In a lever press for citrus, one of these on the right-hand side carries half the pressing force, 3 kN, from the lever to the cup. Measured outward from the press's middle plane, its upper joint runs in the lever's 12 mm bush, which lies from 26.5 to 38.5 mm, and its lower joint, 86 mm away, turns on a 10 mm axle between the cup's ear at 16.25 mm and an end disc at 27.75 mm, on a pressed-in bush of 12 mm outside diameter with a 1 mm flange facing the ear. A 25 mm disc with an M6 screw must close the upper joint without clamping it. With the lever up, a fixed boss 26 mm across, reaching out to 26.25 mm, has its centre 48 mm down from the upper joint and 14.7 mm behind the straight line between the joints. Juice splashes it, and the need is 30,000 a year.

The boss decides the outline. A straight bar 17 mm wide would cut almost 7 mm into it, so the link is bowed 9 mm forward and clears it.

The upper joint lies further out than the body, so the journal is cast on as one piece with it. It is milled to 11.9 mm and stands 0.25 mm proud of the lever's eye. The disc clamps on its end, by an M6 thread, and the eye stays free.

That sideways step bends the body, which is 17 × 7.5 mm. Just below the upper eye the load is about 8.8 mm out of line sideways and 4.9 mm fore and aft: 166 + 41 + 24 = about 230 MPa. Ductile iron yields at 320 MPa, while grey iron would be close to breaking.

The shape is flat with bosses, so it sand casts from a simple parting. Journal and lower eye are machined in one set-up to keep them parallel, and the part is powder coated.

The part in FreeCAD (millimetres):

```python
"""Right link."""

import FreeCAD as App
import Part
from FreeCAD import Vector
from math import acos, atan2, cos, radians, sin, tan

DRAFT = 2  # degrees from the parting
PLAY, END_PLAY = 0.1, 0.25  # off the diameter of each shaft; on each side of an eye
TAPPED = {4: (0.7, 9, 11), 6: (1, 13, 15), 10: (1.5, 23, 27)}  # thread: pitch, depth tapped, depth drilled
LINK = 86
JOURNAL_D = 12
JOURNAL_ROOT = 0.5
WRIST_D = 10
BUSH_T = 1
WRIST_SEAT = WRIST_D + 2 * BUSH_T
FORK_IN, FORK_OUT = 27.5, 38.5  # the lever's eyes, from the middle plane
WRIST_IN, WRIST_OUT = 17.5, 27.5  # the links' lower eyes
BOSS_Y = FORK_IN - BUSH_T - END_PLAY
SCREW_D = 6
LINK_EYE_D, LINK_PAD_D, LINK_W, LINK_BOW, LINK_T, LINK_Y, LINK_BOSS_Y = 26, 22, 17, 9, 7.5, 22, 17.5


def slope(angle):
    return tan(radians(angle))


def drafted_boss(d, height, base, direction):
    return Part.makeCone(d / 2, d / 2 - height * slope(DRAFT), height, base, direction)


def link_side(y, inset=0):
    """The outline of the link at y, a bowed arm between two eyes, drawn in by inset."""
    corner_r = 8
    eye_r = LINK_EYE_D / 2 - inset
    half_w = LINK_W / 2 - inset
    bow_r = ((LINK / 2) ** 2 + LINK_BOW**2) / (2 * LINK_BOW)
    bow = Vector(LINK_BOW - bow_r, LINK / 2, 0)

    def corner(side):
        """The round between eye and arm: its end on the eye, its middle, its end on the arm."""
        reach = LINK_EYE_D / 2 + corner_r
        from_bow = bow_r + side * (LINK_W / 2 + corner_r)
        angle = atan2(bow.y, bow.x) - acos((bow_r**2 + reach**2 - from_bow**2) / (2 * bow_r * reach))
        centre = Vector(reach * cos(angle), reach * sin(angle), 0)
        on_eye = centre * (eye_r / reach)
        on_arm = bow + (centre - bow).normalize() * (bow_r + side * half_w)
        middle = centre + (on_eye + on_arm - centre * 2).normalize() * (corner_r + inset)
        return [Vector(p.x, y, -p.y) for p in (on_eye, middle, on_arm)]

    outer, inner = corner(1), corner(-1)
    far_outer, far_inner = ([Vector(p.x, y, -LINK - p.z) for p in points] for points in (outer, inner))
    path = [
        *outer,
        Vector(LINK_BOW + half_w, y, -LINK / 2),
        *reversed(far_outer),
        Vector(0, y, -LINK - eye_r),
        *far_inner,
        Vector(LINK_BOW - half_w, y, -LINK / 2),
        *reversed(inner),
        Vector(0, y, eye_r),
        outer[0],
    ]
    return Part.Wire([Part.Arc(*path[i:i + 3]).toShape() for i in range(0, len(path) - 1, 2)])


def link_casting():
    """The right link."""
    height = LINK_T / 2
    half = Part.makeLoft([link_side(LINK_Y), link_side(LINK_Y + height, height * slope(DRAFT))], True, True)
    rim = [edge for edge in half.Edges if edge.CenterOfMass.y > LINK_Y + height - 0.01]
    half = half.makeFillet(1.5, rim)
    link = half.fuse(half.mirror(Vector(0, LINK_Y, 0), Vector(0, 1, 0)))
    for along, y in ((0, LINK_BOSS_Y), (0, BOSS_Y), (LINK, WRIST_IN), (LINK, WRIST_OUT)):  # bosses
        direction = Vector(0, 1 if y > LINK_Y else -1, 0)
        link = link.fuse(drafted_boss(LINK_PAD_D, abs(y - LINK_Y), Vector(0, LINK_Y, -along), direction))
    return link


def make_right_link():
    # the journal that runs in the lever
    journal_end = FORK_OUT + END_PLAY
    journal = Part.makeCylinder(
        (JOURNAL_D - PLAY) / 2, journal_end - BOSS_Y, Vector(0, BOSS_Y, 0), Vector(0, 1, 0)
    )
    link = link_casting().fuse(journal)
    boss_edges = [edge for edge in link.Edges if abs(edge.CenterOfMass.y - BOSS_Y) < 0.01]
    root = min(boss_edges, key=lambda edge: edge.Length)
    link = link.makeFillet(JOURNAL_ROOT, [root])

    pitch, tapped, drilled = TAPPED[SCREW_D]
    end, inward = Vector(0, journal_end, 0), Vector(0, -1, 0)
    link = link.cut(Part.makeCylinder((SCREW_D - pitch) / 2, drilled, end, inward))
    link = link.cut(Part.makeCylinder(SCREW_D / 2, tapped, end, inward))

    wrist_out = Vector(0, WRIST_OUT, -LINK)
    return link.cut(Part.makeCylinder(WRIST_SEAT / 2, WRIST_OUT - WRIST_IN, wrist_out, inward))


result = make_right_link()
Part.show(result)
```
